The robot needs a smile, or at least a mouth. It goes on a smooth ABS face painted white, a vertical cylinder of R250, centred 194 mm below the eyes. The eyes are 178 mm apart and Ø108 each. The house colour for accents is blue.

Children should make it out from 5 m. They will also pick at it, and staff wipe the face daily with wet cloths and cleaner, so it can't peel or lose its colour. There's no hole in the face for it and I don't want one. It carries no load. We build 200 robots a year.

Fingernails and cleaner rule out a printed film, and blue paint would wear through to the white. I cut the mouth from 1 mm ABS that is blue right through, so wear doesn't change its colour, and bond it to the face with solvent. On the face's white paint it would hold only as well as the paint does. So before the face is painted, a masking film of the mouth's outline, 0.5 mm smaller all round, goes on it; it is peeled off afterwards, and the mouth is bonded to the bare ABS and covers the paint's edge. The laser follows any outline at no extra cost.

The drawing is a stitched line, like a rag doll's: a bar 150 mm long and 11 mm high, crossed by three upright stitches, 47 mm tall and 6 mm wide, 55 mm apart. The outer two lean by 4°. At 150 mm the mouth stays narrower than the 178 mm between the eyes. The thinnest strokes, 6 mm, span 4 minutes of arc at 5 m, and an eye resolves about one.

Flat sheet would pull away at its ends, so it is bent hot to R250 on its back before bonding. All ends are round, which leaves no corner to pick at.

The part in CadQuery (millimetres):

```python
"""Mouth. The origin lies on the axis of the face's cylinder, level with the middle of the bar; z points up and the front looks toward -x."""

import cadquery as cq

BODY_R = 250
MOUTH_W = 150
MOUTH_BAR = 11
MOUTH_T = 1
STITCH_PITCH, STITCH_H, STITCH_W, STITCH_LEAN = 55, 47, 6, 4


def make_mouth():
    outline = cq.Workplane("YZ").slot2D(MOUTH_W, MOUTH_BAR).extrude(-2 * BODY_R)
    for k in (-1, 0, 1):
        outline = outline.union(
            cq.Workplane("YZ")
            .center(k * STITCH_PITCH, 0)
            .slot2D(STITCH_H, STITCH_W, 90 - k * STITCH_LEAN)
            .extrude(-2 * BODY_R)
        )
    # The outer face of a rolled shell.
    wall = (
        cq.Workplane("XY")
        .cylinder(2 * STITCH_H, BODY_R + MOUTH_T)
        .intersect(outline)
        .faces("<X")
        .val()
    )
    mouth = wall.thicken(-MOUTH_T)
    return cq.Workplane(obj=cq.Solid.makeSolid(mouth.Shells()[0]))


result = make_mouth()
```
